The housing of a trolling motor's lifting drive has to be fixed to the top 34 mm of a 55 mm aluminium tube, and to come off again for service. Taking the tube's axis and the collar's foot as datum, the housing offers two flat lugs in a plane 24.7 mm behind the axis, with M6 screws 46 mm to either side at heights of 13 and 28 mm. An 8 mm key in the tube stands out to 29.2 mm behind the axis and sets the direction. The foot rests on a 72 mm thrust washer. A cord lies coiled round the collar, 71 mm from the axis. The joint carries 22 kg, and 700 N upward if the drive pushes the leg down onto the sea bed. Salt spray; 3,000 a year.

Weight goes straight down into the thrust washer, so the clamp only has to resist the 700 N upward. A split ring does that and still comes off: one M8 screw across a 3 mm slit. At 10 kN of tension and a friction of 0.15, its two sides hold at least 3 kN.

Two wings reach back to the housing's lugs, with four M6 threads right through some 16 mm of metal. The corners stay within 62 mm of the axis, clear of the cord. Behind the bore a keyway fits the tube's key; there the ring bulges out, so 6.5 mm of wall remain.

The collar is milled from 6061 plate and bored to 55.04 mm, an easy slide until it is clamped. The keyway is broached, and slit and clamp hole are cut from the side. Anodising protects it from salt.

The part in CadQuery (millimetres):

```python
"""Tube collar."""

import cadquery as cq
import math

SIDES = (-1, 1)

LEAD_IN = 0.5
JOURNAL_D = 55
TUBE_TOP = 186
LINER_KEY = (8, 7, 28)
LINER_KEY_FLOOR = 22.2
WEB_WET = -24.7
COLLAR_FOOT, COLLAR_SCREWS, COLLAR_CLAMP_Y = 152, [(s * 46, h) for s in SIDES for h in (165, 180)], 45
COLLAR_H = TUBE_TOP - COLLAR_FOOT


def outline(points):
    """A closed wire through corners (u, v, radius)."""
    spots = [cq.Vector(u, v) for u, v, r in points]
    wire = cq.Workplane("XY")
    for k, here in enumerate(spots):
        r = points[k][2]
        a = (here - spots[k - 1]).normalized()
        b = (spots[(k + 1) % len(spots)] - here).normalized()
        turn = a.getAngle(b)
        run = r * math.tan(turn / 2)
        start, end = here - a * run, here + b * run
        middle = here + (b - a).normalized() * (r / math.cos(turn / 2) - r)
        wire = wire.lineTo(start.x, start.y) if k else wire.moveTo(start.x, start.y)
        wire = wire.threePointArc((middle.x, middle.y), (end.x, end.y))
    return wire.close()


COLLAR_OUTLINE = [(56, WEB_WET, 2), (56, -10, 3), (36, -7, 8), (37, 23, 24), (14, 34, 8), (14, 54, 3), (-14, 54, 3), (-14, 34, 8), (-37, 23, 24), (-36, -7, 8), (-56, -10, 3), (-56, WEB_WET, 2),
                  (-31, WEB_WET, 7.5), (-17, -36, 24), (17, -36, 24), (31, WEB_WET, 7.5)]
COLLAR_SLIT = 3
KEYWAY_DEPTH = LINER_KEY_FLOOR + LINER_KEY[1] + 0.3

collar = outline(COLLAR_OUTLINE).extrude(COLLAR_H)

# Journal seat, with a lead-in at the foot
bore = cq.Workplane("XY").circle((JOURNAL_D + 0.04) / 2).extrude(COLLAR_H)
collar = (
    collar.cut(bore)
    .faces("<Z")
    .edges(cq.selectors.RadiusNthSelector(-1))
    .chamfer(LEAD_IN)
)

# Threads are plain, at the major diameter
screws = (
    cq.Workplane("XZ", origin=(0, WEB_WET, 0))
    .pushPoints([(x, h - COLLAR_FOOT) for x, h in COLLAR_SCREWS])
    .circle(6 / 2)
    .extrude(-17.6)
)
clamp_clearance = cq.Workplane("YZ").center(COLLAR_CLAMP_Y, COLLAR_H / 2).circle(9 / 2).extrude(16)
clamp_thread = cq.Workplane("YZ").center(COLLAR_CLAMP_Y, COLLAR_H / 2).circle(8 / 2).extrude(-14.6)
collar = collar.cut(screws).cut(clamp_clearance).cut(clamp_thread)

# Keyway and clamping slit
keyway = cq.Workplane("XY").box(LINER_KEY[0], KEYWAY_DEPTH, COLLAR_H, centered=(True, False, False)).translate((0, -KEYWAY_DEPTH, 0))
slit = cq.Workplane("XY").box(COLLAR_SLIT, 60, COLLAR_H, centered=(True, False, False))
collar = collar.cut(keyway).cut(slit)

result = collar
```
